- If a robot's control fails, a stop on its turret strikes the end of a sliding bolt. This part takes up the energy, once, and is then replaced.
- The bolt is an M10 × 100 that slides through a fixed steel tongue 16 mm wide. One part sits on each side of the tongue, for the two directions.
- The bolt also carries two washers of 2 mm and a 5 mm nut, flush with its tip.
- Energy: 475 J on one part.
- The drive's own push, 14 kN, must not damage it.
- Free height round the bolt's axis: 11.5 mm above and 12.5 below.
- Dry hall. It may wait for years.
- Two per robot, 1,600 a year.

A buffer that works once can fold. A metal tube does so at a fairly steady force, doesn't age like rubber and needs no upkeep. I saw it from drawn 5052-H32 tube, 17.46 mm outside with a 3 mm wall; the bore of 11.5 slides over the M10 bolt.

The mean folding force is about 6σt√(Dt) = 6 × 220 × 3 × √(14.5 × 3) = 26 kN. The 475 J need 475 / 26 = 18.3 mm of travel. There is little more to be had: squeezed solid between the bolt and the Ø23 that the height allows, the wall's 136 × 37.5 = 5,100 mm³ would still be 5,100 / 337 = 15.1 mm long. So the travel ends short of 22.4 mm, and the energy short of 582 J. The drive's 14 kN puts 14,000 / 136 = 103 MPa on the wall, below yield, so a stalled drive leaves the tube whole.

The length follows from the bolt: (100 − 16 − 4 − 5) / 2 = 37.5 mm.

The folds bulge to an estimated Ø23, which only just fits the height. A crush test has to confirm both bulge and energy.

The part in build123d (millimetres):

```python
"""Base buffer."""

from build123d import *

J1_BUFFER_D = 17.462
J1_BUFFER_WALL = 3
J1_BUFFER_LONG = 37.5


def turned(profile, on=Plane.XY):
    """A profile of (radius, height) revolved about a face's normal."""
    with BuildPart() as part:
        with BuildSketch(Plane(on.origin, on.x_dir, -on.y_dir)):
            Polygon(*profile, align=None)
        revolve(axis=Axis(on.origin, on.z_dir))
    return part.part


d = J1_BUFFER_D
low = 0
high = J1_BUFFER_LONG
on = Plane.XY
bore = J1_BUFFER_D - 2 * J1_BUFFER_WALL

result = turned([(bore / 2, low), (d / 2, low), (d / 2, high), (bore / 2, high)], on)
```
